Housing for one impeller of a jet-driven pool robot, which also carries the outlet nozzle. Distances run along the shaft from the robot's middle.
- Impeller: 57 mm in diameter, from 104 to 120, sliding 2.5 further out. It moves 15.5 m³/h and leaves the water swirling. The shaft ends at 132.
- Cover: a hole of 76.9 mm through which this part enters, and two screw bosses 36.2 mm either side of the shaft, at 107, faces 1.5 mm above it.
- Nozzle: turns by hand 40° each way about the shaft. Its skirt, 76.6 mm outside and 73 mm inside, starts at 120 and is centred by the cover's hole. Its centre pin, 7.6 mm, reaches from 150 in to 137.8 and is held by a screw and a 12 mm washer. Its sleeve has a seat of 64.2 mm for a 2 mm O-ring at 143 to 145.6, and a lug 8 mm wide, at the bottom, from 137 to 143.
- 60,000 a year.

An axial impeller loses pressure over its tips, so the bore follows it closely: 58.8 mm narrowing to 58, which leaves 0.6 to 0.9 mm all round and gives the core its draft.

Behind the shaft's end, nine vanes, 1.5 mm thick, run from 138 to the outlet at 150. They wind 19.5° round the shaft to meet the swirl and straighten it, which thins their front edge to about 0.8 mm at the bore, and they carry a 13 mm hub in which the nozzle's pin turns. The outlet's outside is 60.8 mm, so the O-ring has 1.7 mm of room and is squeezed by 15%: it seals and holds the nozzle where it is set. Two ribs at 49° either side of the bottom stop the lug after 40°.

The ears stay inside the cover's hole at 76.6 mm. They are forked, not drilled, so the screws clamp them without forcing the duct sideways. It is moulded in ASA; the parting steps along the vanes, and two slides form the ears.

The part in CadQuery (millimetres):

```python
"""Duct. z runs outward along the shaft from the robot's middle, and y is up."""

import math
import cadquery as cq

RIB_DRAFT = 0.6
GAP = 0.3
CLEAR_D = 3.9
EAR_X = 36.2
EAR_TOP = 1.5
DUCT_IN, DUCT_STEP, DUCT_OUT, DUCT_EAR = 100, 142.7, 150, 107
DUCT_BORE_R, DUCT_R, OUTLET_R, SPOUT_R, GUIDE_HUB = 29.4, 32.3, 28, 30.4, 138
VANES, VANE_T, VANE_LEAN, VANE_CURL = 9, 1.5, 1.5, 18
SKIRT_R = 38.3
NOZZLE_TURN = 40
SLEEVE_R = 34.2
SEAT_HUB_R = 3.8
SIDES = (1, -1)


def tan(degrees):
    return math.tan(math.radians(degrees))


def polar(r, degrees):
    return r * math.cos(math.radians(degrees)), r * math.sin(math.radians(degrees))


def peg(d, z0, z1, draft):
    """A round boss or core pin, d across at z0."""
    h = abs(z1 - z0)
    return cq.Solid.makeCone(d / 2, d / 2 - h * tan(draft), h, cq.Vector(0, 0, z0), cq.Vector(0, 0, z1 - z0))


def turned(points):
    """A profile of (radius, z), turned about z."""
    return cq.Workplane("XZ").polyline(points).close().revolve(360, (0, 0, 0), (0, 1, 0))


def across(points, width):
    """An outline of (x, z), drawn out along y to both sides."""
    return cq.Workplane("XZ").polyline(points).close().extrude(width / 2, both=True)


def around(shape, count):
    return [shape.moved(cq.Location((0, 0, 0), (0, 0, 1), 360 * k / count)) for k in range(count)]


def rib(profile, root, z0, z1):
    """A radial rib of that (radius, z) profile, root thick at z0 and thinner toward z1."""
    wedge = cq.Workplane("XY", origin=(0, 0, z0)).rect(400, root).extrude(z1 - z0, taper=RIB_DRAFT)
    return across(profile, 2 * root).intersect(wedge)


def radial(angle, r0, r1, z0, z1):
    points = [(*polar(r, angle), z) for r, z in ((r0, z0), (r1, z0), (r1, z1), (r0, z1))]
    return cq.Wire.makePolygon([cq.Vector(*p) for p in points], close=True)


STOP_W = 2.2
LUG_W = 8
STOP_ANGLE = NOZZLE_TURN + math.degrees(math.asin(LUG_W / 2 / (DUCT_R + GAP)) + math.asin(STOP_W / 2 / (DUCT_R + GAP)))


def vane_line():
    """Angle and z along a guide vane, from the outlet back to the edge that meets the impeller's swirl."""
    return [(VANE_LEAN * f + VANE_CURL * f ** 2, DUCT_OUT - f * (DUCT_OUT - GUIDE_HUB)) for f in (0, 0.25, 0.5, 0.75, 1)]


def vane_parting():
    """All that lies beyond the parting, which runs down each vane and ramps up to the next."""
    line, sector = vane_line(), 360 / VANES
    land = (sector - line[-1][0]) / 3
    line = [(-land, DUCT_OUT), *line, (line[-1][0] + land, GUIDE_HUB), (sector - land, DUCT_OUT)]
    return around(cq.Solid.makeLoft([radial(a, SEAT_HUB_R + 1, OUTLET_R + 1, z, DUCT_OUT + 1) for a, z in line], True), VANES)


hub_r = SEAT_HUB_R + 2.75
duct = turned([(DUCT_BORE_R + 1.5, DUCT_IN), (DUCT_R, DUCT_IN), (DUCT_R - 0.5, DUCT_STEP), (SPOUT_R + 0.05, DUCT_STEP), (SPOUT_R - 0.05, DUCT_OUT),
               (OUTLET_R, DUCT_OUT), (OUTLET_R + 0.15, GUIDE_HUB), (DUCT_BORE_R - 0.4, GUIDE_HUB - 6), (DUCT_BORE_R, DUCT_IN + 3)])

# the hub on which the nozzle turns, and guide vanes; behind them hub and bore draw toward the outlet
duct = duct.union(peg(2 * hub_r, DUCT_OUT, GUIDE_HUB, RIB_DRAFT))
behind = turned([(hub_r - 0.2, GUIDE_HUB - 1), (OUTLET_R + 0.2, GUIDE_HUB - 1), (OUTLET_R + 0.35, DUCT_OUT + 2), (hub_r - 0.35, DUCT_OUT + 2)])
for sector in vane_parting():
    duct = duct.cut(behind.intersect(sector))
section = cq.Workplane("XY").center((OUTLET_R + SEAT_HUB_R) / 2 + 1, 0).rect(OUTLET_R - SEAT_HUB_R, VANE_T).val()
vane = cq.Solid.makeLoft([section.moved(cq.Location((0, 0, z), (0, 0, 1), a)) for a, z in vane_line()])
for v in around(vane, VANES):
    duct = duct.union(v)
duct = duct.cut(peg(2 * SEAT_HUB_R + 0.55, DUCT_OUT, GUIDE_HUB, RIB_DRAFT))

# the ears pass through the cover's hole; they are forked, so that this hole centres the nozzle
ear = across([(DUCT_R - 1, DUCT_IN), (SKIRT_R, DUCT_IN), (SKIRT_R - 0.15, DUCT_EAR + 5), (DUCT_R - 1, DUCT_EAR + 10)], 2 * EAR_TOP)
duct = duct.union(ear).union(ear.rotate((0, 0, 0), (0, 0, 1), 180))
forks = (
    cq.Workplane("XZ")
    .pushPoints([(s * (EAR_X + 2), DUCT_EAR) for s in SIDES])
    .slot2D(4 + CLEAR_D, CLEAR_D)
    .extrude(EAR_TOP, both=True)
)
duct = duct.cut(forks)
stop = rib([(DUCT_R - 1, DUCT_IN), (SLEEVE_R + 0.4, DUCT_IN), (SLEEVE_R, DUCT_STEP - 0.5), (DUCT_R - 1, DUCT_STEP - 0.5)], STOP_W + 0.8, DUCT_IN, DUCT_STEP)
for s in SIDES:
    duct = duct.union(stop.rotate((0, 0, 0), (0, 0, 1), s * STOP_ANGLE - 90))

result = duct
```
